Three of these carry the fingers of an air gripper and slide 4 mm outward from its axis, 120° apart; 3,000 are needed a year. Heights run from the floor of the guiding T-slot, which is 14 mm wide and 7 mm high with an 8.2 mm neck, in an aluminium body of 25.75 mm radius; a cover lies above from 11.3 to 12.5 mm, cut away from 8.6 mm off the axis outward, and that opening must stay shut to dirt. A wedge drives the part both ways through a 45° rib, 8 mm wide and 2.7 mm thick on a 4 mm web, whose inner flank meets the height of −0.5 mm at radius 10.5 mm when closed, pulling with up to 730 N; the finger has two M3 screws 12 mm apart and a 5 mm tongue under 2 mm high, bears 130 N at its seat or about 100 N 50 mm up, and an 8 mm inductive switch looks up from below at radius 28.7 mm.

Sliding under load on both slot and wedge calls for a hard skin over a tough core: 16MnCr5, milled, case hardened, then ground on flange, hook and finger seat.

The flange is 13.94 x 6.94 mm, with 0.06 mm of play, of which the slot's hard coat takes 0.025 mm and leaves 0.035 mm. It runs inward past the hook to a tapered end 2.6 mm from the axis, which gains guided length while the three jaws still clear each other when closed.

The hook is a T-slot at 45°, with 0.03 mm of play on the rib. Its lips overlap the rib by 1.8 mm on each side and pull the jaw in.

A solid roof starts 4.3 mm from the axis. Fully open it stands at 8.3 mm, still under the cover's edge at 8.6 mm.

The finger face is 18.4 mm long and just above the cover, with a groove 5 mm wide and 2 mm deep. The 100 N load 50 mm up pulls the inner screw with about 5,000 × 15.2 / 241 = 315 N, which an M3 bears. A scallop 1 mm deep under the outer end gives the switch an edge to read.

The model, in build123d:

```python
"""Base jaw, z from its underside, 0.03 above the slot's floor, x from the gripper's axis when closed.

SLOT_Z, the slot's floor, and CHAMBER_Z, 0.5 below it, are heights in the body.
"""

import math
from build123d import *

BODY_D = 51.5
JAW_ANGLES = (0, 120, 240)
EDGE = 0.3  # broken edges and lead-ins
BLEND = 0.76  # in the corner of the scallop
PITCH = {2: 0.4, 3: 0.5, 5: 0.8}  # ISO 261, coarse
RUN_OUT = 1.6  # pitches of drilled hole under a thread
DRILL_POINT = 140
CHAMBER_Z = 17.7
SLOT_Z = 18.2
SLOT_W = 14
SLOT_H = 7
WEB_W = 4
RIB_W = 8
RIB_T = 2.7
RAMP_ANGLE, HOOK_R = 45, 10.5  # closed, the rib's gripping flank meets the height CHAMBER_Z at this radius
SLOPE = math.radians(RAMP_ANGLE)
GUIDE_PLAY = 0.06  # the hard coat of the slots takes 0.025 of it
FLANGE_W, FLANGE_H = SLOT_W - GUIDE_PLAY, SLOT_H - GUIDE_PLAY
FLANGE_EDGE, FLANGE_CORNER = 0.5, 0.6
JAW_H, NECK_W = 12.8, 8
JAW_END, FACE_START = 27.3, 8.9
JAW_Z = SLOT_Z + GUIDE_PLAY / 2
KEY_X, KEY_W = (JAW_END + FACE_START) / 2, 5  # cross groove for the finger's tongue
KEY_DEPTH = 2
FINGER_SPACING, FINGER_THREAD_DEPTH = 12, 5.5
FINGER_XS = (KEY_X - FINGER_SPACING / 2, KEY_X + FINGER_SPACING / 2)
HOOK_PLAY = 0.03  # between ground flanks
HOOK_SLOT_W, HOOK_SLOT_H, HOOK_NECK_W = RIB_W + 0.2, RIB_T + HOOK_PLAY, WEB_W + 0.4
JAW_HOOK_X = HOOK_R - (JAW_Z - CHAMBER_Z) * math.tan(SLOPE) - HOOK_PLAY / 2 / math.cos(SLOPE)
LIP_RELIEF_L, LIP_RELIEF_W, LIP_RELIEF_DEPTH = HOOK_SLOT_W + 0.2, 2, 1.3  # takes the feather edge off the lips
NOSE_START = 2.6  # closed, the three pointed flanges stand 0.4 apart
FLANGE_START = NOSE_START + (FLANGE_W - HOOK_SLOT_W) / 2 / math.tan(math.pi / len(JAW_ANGLES))
ROOF_START, ROOF_H = 4.3, 11.1  # stays under the cover through the whole stroke
SCALLOP_D, SCALLOP_IN, SCALLOP_DEPTH = 16, 1.4, 1  # the edge that the switch reads
SCALLOP_X = JAW_END - SCALLOP_IN + SCALLOP_D / 2
UP = (Align.CENTER, Align.CENTER, Align.MIN)
DOWN = (Align.CENTER, Align.CENTER, Align.MAX)


def polar(r, angle, aside=0):
    """The point r out along that angle, and so far to its left."""
    c, s = math.cos(math.radians(angle)), math.sin(math.radians(angle))
    return r * c - aside * s, r * s + aside * c


def ramp_plane(foot, angle=0):
    """The plane of a hook's flank; its x climbs inward from the foot."""
    return Plane(
        (*polar(foot, angle), 0),
        x_dir=(*polar(-math.sin(SLOPE), angle), math.cos(SLOPE)),
        z_dir=(*polar(math.cos(SLOPE), angle), math.sin(SLOPE)),
    )


def point_length(d):
    return d / 2 / math.tan(math.radians(DRILL_POINT / 2))


def drilled(d, depth):
    """A blind hole with the drill's point, at each current location."""
    Cylinder(d / 2, depth, align=DOWN, mode=Mode.SUBTRACT)
    with Locations((0, 0, -depth)):
        Cone(0, d / 2, point_length(d), align=DOWN, mode=Mode.SUBTRACT)


def tapped(size, depth):
    """A blind metric thread, at each current location."""
    Cylinder(size / 2, depth, align=DOWN, mode=Mode.SUBTRACT)
    drilled(size - PITCH[size], depth + RUN_OUT * PITCH[size])


def rims(part, d, z):
    """The round edges of that diameter at that height."""
    circles = part.edges().filter_by(GeomType.CIRCLE)
    return [e for e in circles if abs(2 * e.radius - d) < 0.001 and abs(e.arc_center.Z - z) < 0.001]


with BuildPart() as jaw:
    # The flange that runs in the T-slot, pointed and chamfered at its inner end
    half = [(NOSE_START, HOOK_SLOT_W / 2), (FLANGE_START, FLANGE_W / 2), (JAW_END, FLANGE_W / 2)]
    with BuildSketch():
        Polygon(*[(x, -y) for x, y in half], *half[::-1], align=None)
    extrude(amount=FLANGE_H)
    chamfer(jaw.edges().filter_by(Plane.XY).filter_by(Axis.Y, reverse=True), FLANGE_EDGE)
    with BuildSketch() as plan:
        Rectangle(2 * JAW_END, FLANGE_W)
        chamfer(plan.vertices(), FLANGE_CORNER)
    extrude(amount=FLANGE_H, mode=Mode.INTERSECT)

    # The neck with the finger face, and the roof that passes under the cover
    with BuildSketch(Plane.XZ) as side:
        with Locations((FACE_START, 0)):
            Rectangle(JAW_END - FACE_START, JAW_H, align=Align.MIN)
        with Locations((ROOF_START, 0)):
            Rectangle(JAW_END - ROOF_START, ROOF_H, align=Align.MIN)
        with Locations((KEY_X, JAW_H)):
            Rectangle(KEY_W, 2 * KEY_DEPTH, mode=Mode.SUBTRACT)
        chamfer(side.vertices().group_by(Axis.Y)[-1], EDGE)
    extrude(amount=NECK_W / 2, both=True)
    chamfer(jaw.faces().sort_by(Axis.X)[-1].edges().sort_by(Axis.Z)[0], EDGE)

    # The hook: a sloping T-slot for the wedge's arm, between the flange's running faces
    with Locations(ramp_plane(JAW_HOOK_X)):
        Box(BODY_D, HOOK_SLOT_W, HOOK_SLOT_H, align=UP, mode=Mode.SUBTRACT)
        Box(BODY_D, HOOK_NECK_W, JAW_H, align=DOWN, mode=Mode.SUBTRACT)
    with BuildSketch():
        with Locations((NOSE_START, 0)):
            RegularPolygon(HOOK_NECK_W / 2 + EDGE, 4)
    extrude(amount=FLANGE_H, mode=Mode.SUBTRACT)
    with BuildSketch():
        with Locations((JAW_HOOK_X, 0)):
            SlotOverall(LIP_RELIEF_L, LIP_RELIEF_W, rotation=90)
    extrude(amount=LIP_RELIEF_DEPTH, mode=Mode.SUBTRACT)

    # Threads for the finger, and the scallop over the switch
    with Locations(*[(x, 0, JAW_H) for x in FINGER_XS]):
        tapped(3, FINGER_THREAD_DEPTH)
    with BuildPart(mode=Mode.SUBTRACT) as scallop:
        with Locations((SCALLOP_X, 0)):
            Cylinder(SCALLOP_D / 2, 2 * SCALLOP_DEPTH)
        fillet(rims(scallop, SCALLOP_D, SCALLOP_DEPTH), BLEND)

result = jaw.part
```
